1. Job: the flexible gear of a strain wave reducer, ratio 80. It turns the output with 63 Nm rated, 245 Nm momentary. 10,000 a year.
2. Datum: the output flange's face; heights run toward the motor.
3. Rigid gear: 162 teeth, module 0.4, tips at radius 32.03, roots at 32.52, heights 19.5 to 33.5. This part must slide into it round.
4. A ball bearing, 61.27 mm across, at heights 23.4 to 32.4, then springs it 0.4 mm out and in, twice a turn, at up to 5,500 rpm. It enters from the motor side, already oval.
5. Output ring: face at 3.3, 92 mm recess. A seal there needs a flat face at 4.3. Twelve M4 bolts on 102 mm, first at 15°; four M3 screws on 100 mm, first at 0°.
6. Output flange: 88 mm spigot, 2 mm high. Four pockets in its face, 7 mm across and 3.5 mm deep, take the heads of the M3 screws, which stand on this part's rim.
7. Room: a fixed ring of 66 mm bore from height 5.5; the motor flange at 33.5.

Ratio 80 against 162 teeth gives 160. The part bends 183 times a second at top speed, so thickness is the main question. It is a hat: toothed tube, thin diaphragm, bolted rim.

The steel is 42CrMo4, forged, then quenched and tempered before cutting, so the thin wall never sees a furnace. The inside is turned first, the outside last, and the teeth are hobbed.

The tube is 0.35 mm thick, the diaphragm 0.3 mm, joined by a bend of 1.65 mm radius inside and 2 mm outside. At 245 Nm the diaphragm's shear is 245,000 / (2π × 32.65² × 0.3) = 122 MPa. Under the teeth the wall is 0.7 mm at its thickest, and springing it gives 206,000 × 0.35 × 3 × 0.4 / 31² = 90 MPa before the roots concentrate it.

Tips at radius 32.0 slide in with 0.03 mm to spare. The sprung tube flares, so the tooth spaces follow a 400 mm crown, 0.15 mm deeper at the mouth. A cone in the mouth catches the oval bearing. The rim is 3.3 mm thick.

The model, in build123d:

```python
"""Flexspline. A hat: toothed tube, knee, diaphragm and bolted rim. Round, it slides into the circular spline in any position; the wave generator then springs it into mesh."""

import math
from build123d import *

RIM_T = 3.3
FLEX_FRONT = 33
EDGE = 0.5  # chamfer of the outer edges
LEAD = 0.3  # lead-in of pilots and seats
HOLE_EDGE = 0.25
OUTER_PCD = 102
OUTER_HOLES = 12
BOLT_HOLE = 4.5
RECESS_D = 88
SCREWS = 4
SCREW_HOLE = 3.4
REAR_PCD = 100
FLEX_PILOT_D, FLEX_PILOT_L, FLEX_PILOT_PLAY, FLEX_PILOT_EDGE = 92, 1, 0.04, 0.15  # flexspline in the outer ring
DIAPHRAGM_FRONT = RIM_T + FLEX_PILOT_L
FLEX_TEETH = 160
FLEX_ARCS = [(0.25, 10), (1.2, 42)]  # a full round root and a convex flank
FLEX_BORE, ROOT_WALL, TOOTH_H = 61.3, 0.7, 0.65
FLEX_ROOT_R = FLEX_BORE / 2 + ROOT_WALL
FLEX_TIP_R = FLEX_ROOT_R + TOOTH_H
RIM_D = 108.5
TUBE_WALL, DIAPHRAGM_T, KNEE_R, RECESS_FILLET = 0.35, 0.3, 2, 0.8
FACE_W, TOOTH_TAPER = 11, 3
TIP_EDGE, MOUTH_EDGE, MOUTH_LEAD = 0.1, 0.3, 0.9  # the mouth's cone catches the oval race by 0.2 and ramps at 18 degrees
DIAPHRAGM_REAR, TEETH_START = DIAPHRAGM_FRONT - DIAPHRAGM_T, FLEX_FRONT - FACE_W
RACE_FRONT, RACE_W = 32.4, 9
BALL_Z = RACE_FRONT - RACE_W / 2
CROWN_R = 400  # the arc that the tooth spaces follow, level where the teeth start and 0.15 lower at the mouth
TIP_RELIEF = 0.1  # of the tips, from the balls to the mouth
MOUTH_TIP_R = FLEX_TIP_R - TIP_RELIEF


def circle_points(pcd, count, start=0.0):
    """Centres of holes spaced evenly on a circle."""
    angles = [math.radians(start + k * 360 / count) for k in range(count)]
    return [(pcd / 2 * math.cos(a), pcd / 2 * math.sin(a)) for a in angles]


OUTER_BOLTS = circle_points(OUTER_PCD, OUTER_HOLES, 180 / OUTER_HOLES)
REAR_SCREWS = circle_points(REAR_PCD, SCREWS)


def tooth_space(root_r, arcs, way):
    """The space between two teeth, centred on +x. way: 1 if it opens away from the axis, -1 if toward it."""
    with BuildSketch() as space:
        with BuildLine():
            end, tangent, angle = Vector(root_r, 0), Vector(0, 1), 90
            for radius, pressure_angle in arcs:
                arc = JernArc(end, tangent, radius, way * (pressure_angle - angle))
                end, tangent, angle = arc @ 1, arc % 1, pressure_angle
            mirror(about=Plane.XZ)
            Line(end, (end.X, -end.Y))
        make_face()
    return space.sketch


def tooth_gap():
    """The space between two of the flexspline's teeth, along the crown."""
    crown = Axis((FLEX_ROOT_R - CROWN_R, 0, TEETH_START), (0, -1, 0))
    before, after = (math.degrees(math.asin(length / CROWN_R)) for length in (TOOTH_TAPER, FACE_W + 1))
    section = tooth_space(FLEX_ROOT_R, FLEX_ARCS, 1).moved(Pos(0, 0, TEETH_START)).rotate(crown, -before)
    with BuildPart() as gap:
        revolve(section, crown, before + after)
    return gap.part


# In the unit the tube is always oval, sprung 0.4 out and in by the bearing. It is drawn round, as it is made
bore, rim, recess, pilot = FLEX_BORE / 2, RIM_D / 2, RECESS_D / 2, (FLEX_PILOT_D - FLEX_PILOT_PLAY) / 2
tube, taper_start, gap = bore + TUBE_WALL, TEETH_START - TOOTH_TAPER, tooth_gap()
with BuildPart() as flex:
    with BuildSketch(Plane.XZ) as half:
        with BuildLine():
            Polyline(
                (recess + LEAD, 0), (rim - EDGE, 0), (rim, EDGE), (rim, RIM_T - LEAD), (rim - LEAD, RIM_T),
                (pilot, RIM_T), (pilot, DIAPHRAGM_FRONT - FLEX_PILOT_EDGE), (pilot - FLEX_PILOT_EDGE, DIAPHRAGM_FRONT), (tube, DIAPHRAGM_FRONT),
                (tube, taper_start), (FLEX_TIP_R, TEETH_START), (FLEX_TIP_R, BALL_Z), (MOUTH_TIP_R, FLEX_FRONT - TIP_EDGE), (MOUTH_TIP_R - TIP_EDGE, FLEX_FRONT),
                (bore + MOUTH_EDGE, FLEX_FRONT), (bore, FLEX_FRONT - MOUTH_LEAD), (bore, DIAPHRAGM_REAR), (recess, DIAPHRAGM_REAR), (recess, LEAD), close=True)
        make_face()
        for corner, radius in (((tube, DIAPHRAGM_FRONT), KNEE_R - TUBE_WALL), ((bore, DIAPHRAGM_REAR), KNEE_R), ((recess, DIAPHRAGM_REAR), RECESS_FILLET)):
            fillet(half.vertices().sort_by_distance((*corner, 0))[0], radius)
    revolve(axis=Axis.Z)
    with PolarLocations(0, FLEX_TEETH, 180 / FLEX_TEETH):
        add(gap, mode=Mode.SUBTRACT)
    with Locations(Plane.XY.rotated((180, 0, 0))):
        with Locations(*OUTER_BOLTS):
            CounterSinkHole(BOLT_HOLE / 2, BOLT_HOLE / 2 + HOLE_EDGE, counter_sink_angle=90)
        with Locations(*REAR_SCREWS):
            Hole(SCREW_HOLE / 2)

result = flex.part
```
